Design the front half of the clamp that holds a handlebar to its stem on a self-riding bicycle. The bar is 25.4 mm across at the clamp. Seen from the bar's axis, the stem's face stands 0.5 mm behind it, is 42 mm wide and 44 mm high, and has four M5 threads 13 mm to either side and 17 mm above and below, each 12.5 mm deep. A display's clamp begins 24 mm to the left of the middle. A person may hold the bar against the steering motor, which turns it with up to 30 N m about the upright steering axis, and the bar must come off without stripping its grips. Two are made a year.

Gripping the bar while letting it out sideways means a separate cap with four screws. At two a year I mill it from solid 6061 and anodise it. It copies the stem's 42 × 44 mm face, which leaves 3 mm to the display's clamp.

The back stands 0.5 mm ahead of the bar's axis, so there is a 1 mm gap to the stem and the screws load the bar, not the faces. The steering torque pulls on one pair of screws with 30/0.026 = 1,150 N, or 577 N each.

The block is 18 mm thick, which leaves 5.8 mm in front of the bar. Over half the width, that load bends it with at most 577 × 17/118 = 83 MPa, besides the preload. M5 × 30 screws pass 5.5 mm holes and engage 11 mm of the stem's thread.

CAD program (build123d, mm):

```python
"""Face plate."""

from collections import namedtuple
from build123d import *

PITCH = {3: 0.5, 4: 0.7, 5: 0.8, 6: 1.0, 8: 1.25}  # ISO metric coarse
CLEAR = {3: 3.4, 4: 4.5, 5: 5.5, 6: 6.6, 8: 9}  # ISO 273 medium
STEM_H = 44
STEM_BOLTS = (13, 17)
FACE_T = 18
BAR_CLAMP = 25.4
CLAMP_GAP = 1
X = Vector(1, 0, 0)
Y = Vector(0, 1, 0)
BOTTOM = (Align.CENTER, Align.CENTER, Align.MIN)
Drilled = namedtuple("Drilled", "at along d depth tap sink reamed", defaults=(0, 0, False))  # tap: thread depth; sink: countersink diameter


def facing(at, z_dir, x_dir=None):
    return Plane(Vector(at), x_dir=x_dir, z_dir=Vector(z_dir)).location


def round_bar(a, b, d, mode=Mode.ADD):
    a, b = Vector(a), Vector(b)
    with Locations(facing(a, b - a)):
        Cylinder(d / 2, (b - a).length, align=BOTTOM, mode=mode)


def block(xs, ys, zs, mode=Mode.ADD):
    with Locations((min(xs), min(ys), min(zs))):
        Box(abs(xs[1] - xs[0]), abs(ys[1] - ys[0]), abs(zs[1] - zs[0]), align=Align.MIN, mode=mode)


def clearance(at, along, size, depth, sunk=False):
    return Drilled(Vector(at), Vector(along), CLEAR[size], depth, 0, round(2.24 * size + 0.1, 1) * sunk)


def drill(holes):
    """Cuts plain, countersunk and tapped holes; under a blind thread lies its core hole."""
    tools = []
    for h in holes:
        plane, r = Plane(Vector(h.at), z_dir=Vector(h.along)), h.d / 2
        tools.append(Solid.make_cylinder(r, h.tap or h.depth, plane))
        if h.tap and h.depth > h.tap:
            tools.append(Solid.make_cylinder(r - PITCH[h.d] / 2, h.depth, plane))
        if h.sink:
            tools.append(Solid.make_cone(h.sink / 2, r, h.sink / 2 - r, plane))
    add(tools, mode=Mode.SUBTRACT)


FACE_BOLTS = [(y * STEM_BOLTS[0], z * STEM_BOLTS[1]) for y in (-1, 1) for z in (-1, 1)]
FACE_HOLES = [clearance((CLAMP_GAP / 2 + FACE_T, y, z), -X, 5, FACE_T) for y, z in FACE_BOLTS]
STEM_W = 42

with BuildPart() as part:
    block((CLAMP_GAP / 2, CLAMP_GAP / 2 + FACE_T), (-STEM_W / 2, STEM_W / 2), (-STEM_H / 2, STEM_H / 2))
    round_bar(Y * -STEM_W, Y * STEM_W, BAR_CLAMP, Mode.SUBTRACT)
    drill(FACE_HOLES)

result = part.part
```
